Fingertips of a prosthetic hand need a grippy surface where they meet the thumb and whatever is held. The hard tip offers a flat bed, 11.6 mm wide and about 17 mm long, that runs out at the fingertip's end; the part is bonded there and should continue the fingertip's outline. At the bed's rear the hard tip has a step about 3 mm high, which leans 17° forward over the bed. In a pinch the thumb's flat pad pushes with 31 N at the front end, in a direction 39° away from the bed's plane. One shape has to suit all four fingers, 600 a year. Expect skin grease, and cold down to -5 °C.

Grease and cold point to NBR. One shape for all fingers makes 600 a year, which a simple press mould can serve. The bed is flat, so a plain plate shuts the cavity and only one half needs shaping.

The pad is about 3 mm deep at its rear and grows to about 6 mm toward the tip, following the fingertip's outline, then rounds off over the end. That puts rubber where small things are picked up.

A round end would touch the thumb at a point and roll. I cut a flat across the front, square to the thumb's push at 39° from the bed. It measures roughly 46 mm², so 31 N gives 31 / 46 = 0.7 MPa: enough to bed the rubber in without crushing it. The rear edge slopes, so that it meets the hard tip along a clean line.

The part in CadQuery (millimetres):

```python
"""Finger pad. Its bed is the upper face, on z = 0, and the rubber lies below; x runs from the bed's rear edge toward the fingertip's end."""

import math
import cadquery as cq

OUTER = 50
TIP_LONG, TIP_BEND, CREASE = 19, 17, 0.7  # the crease of the fixed joint: wide
PAD_SEAT, PAD_RISE, PAD_FLAT, PAD_FLAT_TURN = (3, 0, -2.6), 19, 17.2, 20  # the pad runs round the tip, where a flat faces the opposed thumb


def ring(x, y0, y1, z0, z1, n, mid):
    """The outline across X at x: y0 to y1 wide at height mid, z0 to z1 high. n: 2 an ellipse, 3 full, 6 nearly square."""
    y, half, edges = (y0 + y1) / 2, (y1 - y0) / 2, []
    e = 2 / n
    for high in (z1 - mid, z0 - mid):
        turns = [k * math.pi / 400 for k in range(401)]
        rise = [abs(math.sin(t)) ** e if 0 < k < 400 else 0 for k, t in enumerate(turns)]
        fine = [cq.Vector(x, y + half * math.copysign(abs(math.cos(t)) ** e, math.cos(t)), mid + high * r) for t, r in zip(turns, rise)]
        run = [0]
        for a, b in zip(fine, fine[1:]):
            run.append(run[-1] + (b - a).Length)
        points = [fine[0]]
        for k in range(1, 12):
            s = run[-1] * k / 12
            i = next(i for i in range(400) if run[i + 1] > s)
            points.append(fine[i] + (fine[i + 1] - fine[i]) * ((s - run[i]) / (run[i + 1] - run[i])))
        points.append(fine[-1])
        ways = [cq.Vector(0, 0, way * high).normalized() * (run[-1] / 12) for way in (1, -1)]
        edges.append(cq.Edge.makeSpline(points, tangents=ways, parameters=list(range(13)), scale=False))
    return cq.Wire.assembleEdges(edges)


def rounded(row, depth):
    """Rows that close an end over depth with a dome."""
    x, y0, y1, z0, z1, n, mid = row
    y, out = (y0 + y1) / 2, []
    for f in (0.12, 0.2, 0.3, 0.4, 0.5, 0.6, 0.7, 0.8, 0.87, 0.93, 0.97, 0.99, 1):
        out.append((x + depth * (1 - math.sqrt(1 - f * f)), y + (y0 - y) * f, y + (y1 - y) * f, mid + (z0 - mid) * f, mid + (z1 - mid) * f, n, mid))
    return out


def even(rows):
    """Rows at even steps, on curves that pass through the given ones and never overshoot them: a loft through uneven sections bulges."""
    steps = [math.hypot(b[0] - a[0], max(abs(v - u) for u, v in zip(a[1:5], b[1:5]))) for a, b in zip(rows, rows[1:])]
    rates = [[(v - u) / h for u, v in zip(a, b)] for a, b, h in zip(rows, rows[1:], steps)]
    slopes = [rates[0], *([2 * p * q / (p + q) if p * q > 0 else 0 for p, q in zip(a, b)] for a, b in zip(rates, rates[1:])), rates[-1]]
    out, count = [], min(max(round(sum(steps) / 15), 20), 40)
    for i in range(count):
        s, k = i * sum(steps) / (count - 1), 0
        while k < len(steps) - 1 and s > steps[k]:
            s, k = s - steps[k], k + 1
        t, h = s / steps[k], steps[k]
        out.append([(1 + 2 * t) * (1 - t) ** 2 * a + t * (1 - t) ** 2 * h * p + t * t * (3 - 2 * t) * b + t * t * (t - 1) * h * q for a, b, p, q in zip(rows[k], rows[k + 1], slopes[k], slopes[k + 1])])
    return out


def outer_skin():
    rows = [
        (-4, -6.3, 6.3, -6, 6.1, 2.8, 0.3),
        (8, -7, 7, -6.6, 6.7, 2.6, 0.3),
        (OUTER - 22, -6.4, 6.4, -5.8, 6, 2.5, 0.2),
        (OUTER - TIP_LONG - CREASE, -6.2, 6.2, -6.1, 5.4, 2.5, -0.2),
        (OUTER - 16, -5.8, 5.8, -6.8, 4.2, 2.5, -1),
    ]
    end = (OUTER, -5.8, 5.8, -9.3, 1, 2.5, -4.1)
    rows += rounded(end, -5)[::-1]
    return cq.Solid.makeLoft([ring(*row) for row in even(rows)])


TIP_FRAME = cq.Location((OUTER - TIP_LONG, 0, -0.3), (0, TIP_BEND, 0))
PAD_BED = cq.Location(PAD_SEAT, (0, -PAD_RISE, 0))

to_bed = (TIP_FRAME * PAD_BED).inverse

# The side view of what the pad takes of a fingertip.
pad_room = cq.Workplane("XZ").polyline([(0, 0), (3, -10), (25, -10), (25, 0)]).close().extrude(10, both=True)

flat = cq.Workplane("YZ", origin=(PAD_FLAT, 0, 0)).circle(40 / 2).extrude(10)
flat_place = PAD_BED.inverse * cq.Location((0, 0, 0), (0, PAD_FLAT_TURN, 0))

result = (
    cq.Workplane(obj=outer_skin().moved(to_bed))
    .intersect(pad_room)
    .cut(cq.Workplane(obj=flat.val().moved(flat_place)))
)
```
